A therapy cycle has a front stand that draws out toward the patient. This part guides the stand's stem inside the frame.

Requirements, measured backward from the rear face of the plastic nose bush, against which the guide's front end sits:

- The stem is a 25 × 25 mm square tube. Its rear end lies at 256 mm with the stand in and at 126 mm with it out.
- Two M8 screws from below, at 75 and 97 mm, pull a nut inside the stem downward to clamp it.
- The frame's side sheets leave 56 mm of width; its 2 mm steel floor lies directly underneath.
- With the stand out, the feet push up with as much as 570 N, 164 mm in front of the bush face.
- Indoor use, set by hand now and then.
- 500 a year.

A square stem wants a square guide, and a standard box tube gives one with no tooling. I use 30 × 30 × 2 mm in S235, sawn to 166 mm and welded into the frame. Its inside is 26 mm, so the stem slides with 1 mm of play in all. The tube must be ordered with its inside weld bead removed, since an ordinary bead can use up that play and jam the stem. The clamp screws pull the stem onto the guide's floor and take up that play when the stand is set.

With the stand out, 126 mm of stem remains inside. Clamped, it lies 1 mm below the guide's roof, so the screws alone hold it down. To keep it from tipping up about its rear end, they must pull at 86 mm, midway between them, with 570 × (164 + 126) / (126 − 86) = 4.1 kN together, and that end presses on the floor with up to 3.6 kN. Tightened to 10 N m, each M8 screw pulls with about 6 kN. Left slack, the stem would rise against the plastic bush before it met the roof, so the screws must be tight before use. The guide runs 40 mm past that rear end, so that end still bears on a full wall.

The only machining is two 9 mm holes in the floor for the M8 screws.

CAD program (FreeCAD, mm):

```python
"""Stand guide.

The origin is the middle of the tube's rear end, 166 mm behind the bush face; x points to the bush, z up.
GUIDE_FROM, GUIDE_TO and STAND_SCREW_X count forward from a point 146 mm behind that face.
"""

import FreeCAD as App
import Part
from FreeCAD import Vector

CLEAR = {3: 3.4, 4: 4.5, 5: 5.5, 6: 6.6, 8: 9, 10: 11}
STAND_WALL = 2
GUIDE = 30
GUIDE_FROM = -20
GUIDE_TO = 146
STAND_SCREW_X = 60
STAND_SCREWS = (-11, 11)


def drill(shape, at, along, d, depth):
    return shape.cut(Part.makeCylinder(d / 2, depth, at, along))


def rounded_bar(width, height, radius, length):
    bar = Part.makeBox(length, width, height, Vector(0, -width / 2, -height / 2))
    return bar.makeFillet(radius, [e for e in bar.Edges if e.BoundBox.XLength > length / 2])


def box_tube(width, height, wall, radius, length):
    outer = rounded_bar(width, height, radius, length)
    inner = rounded_bar(width - 2 * wall, height - 2 * wall, radius - wall, length)
    return outer.cut(inner)


guide = box_tube(GUIDE, GUIDE, STAND_WALL, 4, GUIDE_TO - GUIDE_FROM)
for x in STAND_SCREWS:
    guide = drill(guide, Vector(STAND_SCREW_X + x - GUIDE_FROM, 0, 0), Vector(0, 0, -1), CLEAR[8], GUIDE)

result = guide
Part.show(result)
```
